A tiny gear motor tilts the camera of a toy drone, and this pinion takes its torque to the next gear: up to 4.8 mN m, in both directions. The motor's 2.0 mm shaft has a flat 0.5 mm from its centre over the last 2.2 mm, and ends 2.35 mm beyond the plate that carries the motor. The mating nylon gear, 8.5 mm away, has 22 teeth, module 0.5, 20°, profile shift −0.25, which lie from about 0.15 to 1.25 mm beyond the plate, and a cover leaves about 3 mm in all; 200,000 pinions are needed a year, pressed on by hand.

At 8.5 mm centres the mate leaves 12 teeth for the pinion. So few teeth are undercut at the root, and a profile shift of +0.25 thickens them again as well as matching the mate. The force is 4.8 mN m / 3 mm = 1.6 N, at most 17 MPa at the roots of teeth 1.1 mm wide, which acetal bears easily.

The hub runs on to 2.2 mm, so the bore uses the shaft's whole flat. The bore is 1.95 mm across, with its own flat 0.48 mm from the centre: a light press that holds without glue and leaves no play when the motor reverses. The hub is 4.2 mm across, less than the root circle, and so stays clear of the mate. The gate is on the hub's free end, in the thick wall behind the flat, away from the teeth.

The part in build123d (millimetres):

```python
"""Tilt pinion. Its toothed end is at z = 0, which lies 0.15 mm beyond the motor's plate; z points away from the plate."""

import math
from build123d import *

MODULE = 0.5
PINION_TEETH = 12
BACKLASH = 0.08
SHIFT = 0.25
GEAR_T = 1.1
TRAIN_ANGLE = -15
PINION_L = 2.2
GEARMOTOR_SHAFT = 2.0
STANDING = (Align.CENTER, Align.CENTER, Align.MIN)


def tan(degrees):
    return math.tan(math.radians(degrees))


def polar(r, degrees, centre=(0, 0)):
    return centre[0] + r * math.cos(math.radians(degrees)), centre[1] + r * math.sin(math.radians(degrees))


def gear(teeth, shift, phase, face):
    """An involute spur gear of 20 degrees, with a tooth at the angle phase."""
    pitch = MODULE * teeth / 2
    base, tip, root = pitch * math.cos(math.radians(20)), pitch + MODULE * (1 + shift), pitch - MODULE * (1.25 - shift)

    def involute(r):
        a = math.acos(min(base / r, 1))
        return math.tan(a) - a

    def half(r):
        return math.degrees((MODULE * (math.pi / 2 + 2 * shift * tan(20)) - BACKLASH / 2) / (2 * pitch) + involute(pitch) - involute(r))

    radii = [root, (max(base, root) + pitch) / 2, (pitch + tip) / 2 - 0.1, tip]
    with BuildPart() as wheel:
        with BuildSketch():
            with BuildLine():
                for k in range(teeth):
                    at = phase + 360 * k / teeth
                    Spline([polar(r, at - half(r)) for r in radii])
                    Line(polar(tip, at - half(tip)), polar(tip, at + half(tip)))
                    Spline([polar(r, at + half(r)) for r in radii[::-1]])
                    Line(polar(root, at + half(root)), polar(root, at + 360 / teeth - half(root)))
            make_face()
        extrude(amount=face)
    return wheel.part


with BuildPart() as pinion:
    add(gear(PINION_TEETH, SHIFT, TRAIN_ANGLE, GEAR_T))
    Cylinder(GEARMOTOR_SHAFT / 2 + 1.1, PINION_L, align=STANDING)
    with BuildSketch():
        Circle(GEARMOTOR_SHAFT / 2 - 0.025)
        split(bisect_by=Plane.XZ.offset(0.02 - GEARMOTOR_SHAFT / 4))
    extrude(amount=PINION_L, mode=Mode.SUBTRACT)

result = pinion.part
```
